The index finger of a hand prosthesis ends in a bare steel tip. It needs a cover that grips small things against the thumb and feels like a fingertip.

- Steel tip, measured from the last joint's axis: about 11.6 × 11.0 mm (width × height) at 6 mm, 9.5 × 8.9 at 10.6, 7.6 × 6.9 at 15.4 and 6.4 × 5.4 at 19.8. It ends at 23 mm and droops towards the palm.
- The joint's ears, 12.8 mm wide and 9.6 mm high, end in a round at 6.2 mm. The cover must not hinder the joint.
- The finger with its cover may reach 28 mm from the axis and be 21 mm wide.
- Working load: 66 N at the tip, from the palm side.
- It must stay on in daily use, but be replaceable when worn.
- Water, soap, skin oil.
- 250 a year.

A thimble of NBR, moulded in one piece round a core that copies the steel tip, gives grip and stands skin oil. It is pushed on and glued, and can be cut off when worn.

The steel tapers strongly but the outside hardly does: it narrows only from 16.6 to about 14.6 mm before its dome. The rubber therefore thickens from the mouth to nearly 4 mm on the palm side, where the 66 N presses and a soft pad lets small things sink in. The front wall is 2 mm, so the cap ends 25 mm from the joint's axis.

The mouth starts at 5.8 mm, just over the ends of the ears. Inside it opens in a cone, from 4.2 mm radius at 9.5 mm to 7 mm at the lip, which gives the ears' ends room and leads the cap onto the tip. About 1.3 mm of rubber remains at the lip.

A bead 0.6 mm wide and 0.2 mm high runs round the cap where the dome begins.

CAD program (CadQuery, mm):

```python
"""Index cap."""

from math import cos, radians, sin
import cadquery as cq

DISTAL_L = 23
SWING_PLAY = 0.3  # between cast faces that swing past each other
DIP_SEAM = 1.5
DISTAL_ROWS = [(DIP_SEAM + SWING_PLAY, 6.1, -6, 6, 0.17), (6, 6, -5.7, 5.6, 0.13), (10.5, 4.7, -4.7, 4.1, 0.11), (15.5, 3.7, -4.3, 2.4, 0.08),
               (20, 3.3, -4.3, 1.2, 0.04), (DISTAL_L, 2.4, -3.6, 0.4, 0.02), (DISTAL_L, 0.5, -2.1, -1.1, 0)]
INDEX_CAP_ROWS = [(5.8, 8.3, -8.3, 8.3, 0), (10, 8, -8.2, 7.8, 0), (16, 7.6, -8.2, 7, 0), (21, 7.3, -8.2, 6.4, 0), (25, 4, -5.2, 2.8, 0), (25, 0.5, -1.7, -0.7, 0)]
CAP_MOUTH = (7, 4.2, 9.5)  # radius at the lip, radius and place where its cone ends
CAP_SEAM_X, CAP_SEAM_W, CAP_SEAM_H = 19, 0.6, 0.2  # bead round the index cap, where its dome begins


def polar(radius, angle, x=0):
    return x + radius * cos(radians(angle)), radius * sin(radians(angle))


def faired(rows, s):
    """The row at s on a cubic B-spline that the rows control."""
    rows = [[2 * a - b for a, b in zip(*rows[:2])], *rows, [2 * b - a for a, b in zip(*rows[-2:])]]
    k = min(max(int(s), 0), len(rows) - 4)
    t = s - k
    weights = (1 - t) ** 3, 3 * t**3 - 6 * t * t + 4, -3 * t**3 + 3 * t * t + 3 * t + 1, t**3
    return [sum(w * v for w, v in zip(weights, column)) / 6 for column in zip(*rows[k:k + 4])]


def oval(angle, fullness):
    """A point of the unit section: a circle that swells on its diagonals."""
    return polar(1 + fullness * sin(radians(2 * angle)) ** 2, angle)


def ring(points):
    return cq.Edge.makeSpline([cq.Vector(*p) for p in points], periodic=True, parameters=list(range(len(points) + 1)))


def body(rows, grow=0):
    """A smooth solid along X through its rows."""
    sections = []
    for step in range(3 * len(rows) - 2):
        x, half, bottom, top, fullness = faired(rows, step / 3)
        units = [oval(-70 + 20 * k, fullness) for k in range(18)]
        sections.append(cq.Wire.assembleEdges([ring([(x, (half + grow) * y, (top + bottom) / 2 + ((top - bottom) / 2 + grow) * z) for y, z in units])]))
    return cq.Workplane(obj=cq.Solid.makeLoft(sections))


def cap_inside(rows):
    lip = rows[0][0]
    mouth = cq.Solid.makeCone(*CAP_MOUTH[:2], CAP_MOUTH[2] - lip, pnt=cq.Vector(lip, 0, 0), dir=cq.Vector(1, 0, 0))
    return body(DISTAL_ROWS).union(cq.Workplane(obj=mouth))


def cap_outside(rows):
    seam = cq.Workplane("XY").box(CAP_SEAM_W, 20, 20).translate((CAP_SEAM_X, 0, 0))
    return body(rows, CAP_SEAM_H).intersect(seam).union(body(rows))


rows = INDEX_CAP_ROWS

result = cap_outside(rows).cut(cap_inside(rows))
```
